Each drive of a wheelchair has a 2.5 kg gearmotor that pulls its wheel by chain. We need the mount between motor and frame, four a year.

Coordinates run rearward and up from the frame's lower bolt hole.
- The frame offers a flat upright with M8 bolts at (0, 0) and (0, 70). It reaches from 20 mm ahead of the bolts to 32 mm behind them, and up to a height of 85 mm.
- The motor's axis is at (95.6, 51.7). Its three M6 threads lie on a 64 mm radius, at 140, 220 and 295 degrees from rearward, turning upward. Behind that mounting face its body is 106 mm across.
- The output shaft is at (133.7, 59.8). The wheel lies 34 degrees below rearward from it.
- The chain runs 30 mm beyond the mounting face and pulls up to 670 N.
- The centre distance must adjust by at least 5 mm either way.
- An M8 adjusting screw can push up from below at (60, -23).

Dry, indoors; the mount may come off for service.

Adjustment shapes this piece. Sliding the motor along the chain would need long slots in line with the pull. I let the mount swing instead: a round 9 mm hole at the lower bolt, and at the upper one a level slot with 8 mm of travel. That is 3.3 degrees either way, and moves the output shaft about 7 mm along the chain. The lower edge is straight, so the adjusting screw can push on it anywhere in that swing.

The plate is 4 mm S235, laser-cut. The chain pulls 32 mm from its middle plane, which bends it with about 21 N m. Across the two bolt holes some 96 mm of height remains, but across the two front motor screws, beside the cut-out, only 69 mm. There the stress is 116 MPa, about half of 235.

A cut-out of 54 mm radius cradles the motor's body with 1 mm of play. It is open toward the upper rear, where no screw needs metal. As the piece is bolted on and never welded, it can be plain steel with black paint.

The part in FreeCAD (millimetres):

```python
"""Motor plate. Cradles the motor, and swings about its lower bolt to tension the chain.

Drawn in the wheelchair's coordinates, x rearward and y up: the lower bolt hole, the brief's origin, is at (-10, 228).
"""

import math
import FreeCAD as App
import Part
from FreeCAD import Vector


def polar(radius, angle):
    a = math.radians(angle)
    return Vector(radius * math.cos(a), radius * math.sin(a), 0)


PLATE_T = 4
M6_HOLE = 6.6
M8_HOLE = 9
AXLE_Y, AXLE_Z = 325, 152
PITCH = 12.7
LINKS = 60
MOTOR_TEETH = 9
WHEEL_TEETH = 33
CHAIN_SLOPE = 34
GEAR_OFFSET = 39
GEAR_SLOPE = 12
CAP_D = 106
EAR_R = 64
EAR_ANGLES = (140, 220, 295)
UPRIGHT_Y0 = -30
UPRIGHT_TOP = 313
BOLT_Y, BOLT_Z = -10, (228, 298)
PLATE_FOOT, PLATE_SLOT = 205, 8


def pitch_radius(teeth):
    return PITCH / 2 / math.sin(math.pi / teeth)


def chain_centres():
    """The distance of the sprockets that the chain's links give."""
    centres = LINKS * PITCH / 3
    for _ in range(20):
        slope = math.asin((pitch_radius(MOTOR_TEETH) - pitch_radius(WHEEL_TEETH)) / centres)
        engaged = MOTOR_TEETH * (0.5 + slope / math.pi) + WHEEL_TEETH * (0.5 - slope / math.pi)
        centres = (LINKS - engaged) * PITCH / 2 / math.cos(slope)
    return centres


def slot(centre, separation, width, height):
    """A slot along x, with its round ends' centres the separation apart."""
    s, r = separation / 2, width / 2
    a, b = centre + Vector(-s, -r, 0), centre + Vector(s, -r, 0)
    c, d = centre + Vector(s, r, 0), centre + Vector(-s, r, 0)
    wire = Part.Wire([
        Part.LineSegment(a, b).toShape(),
        Part.Arc(b, centre + Vector(s + r, 0, 0), c).toShape(),
        Part.LineSegment(c, d).toShape(),
        Part.Arc(d, centre + Vector(-s - r, 0, 0), a).toShape(),
    ])
    return Part.Face(wire).extrude(Vector(0, 0, height))


CENTRES = chain_centres()
OUTPUT = Vector(AXLE_Y, AXLE_Z, 0) - polar(CENTRES, -CHAIN_SLOPE)
GEAR = polar(GEAR_OFFSET, GEAR_SLOPE)
MOTOR = OUTPUT - GEAR
EARS = [polar(EAR_R, a) for a in EAR_ANGLES]

top, _, rear = [MOTOR + ear for ear in EARS]
front = UPRIGHT_Y0 + 2

points = [
    Vector(front, PLATE_FOOT, 0),
    Vector(rear.x + 14, PLATE_FOOT, 0),
    Vector(rear.x + 14, MOTOR.y - 20, 0),
    Vector(top.x + 9, top.y + 12, 0),
    Vector(top.x - 6, top.y + 12, 0),
    Vector(front, UPRIGHT_TOP, 0),
]
plate = Part.Face(Part.makePolygon(points + points[:1])).extrude(Vector(0, 0, PLATE_T))
plate = plate.cut(Part.makeCylinder(CAP_D / 2 + 1, PLATE_T, MOTOR))

# Round the upright edges, before the holes are cut
corners = [e for e in plate.Edges if e.BoundBox.ZLength > PLATE_T / 2]
plate = plate.makeFillet(2, corners)

holes = [Part.makeCylinder(M6_HOLE / 2, PLATE_T, MOTOR + ear) for ear in EARS]
holes.append(Part.makeCylinder(M8_HOLE / 2, PLATE_T, Vector(BOLT_Y, BOLT_Z[0], 0)))
holes.append(slot(Vector(BOLT_Y, BOLT_Z[1], 0), PLATE_SLOT, M8_HOLE, PLATE_T))
for hole in holes:
    plate = plate.cut(hole)

result = plate
Part.show(result)
```
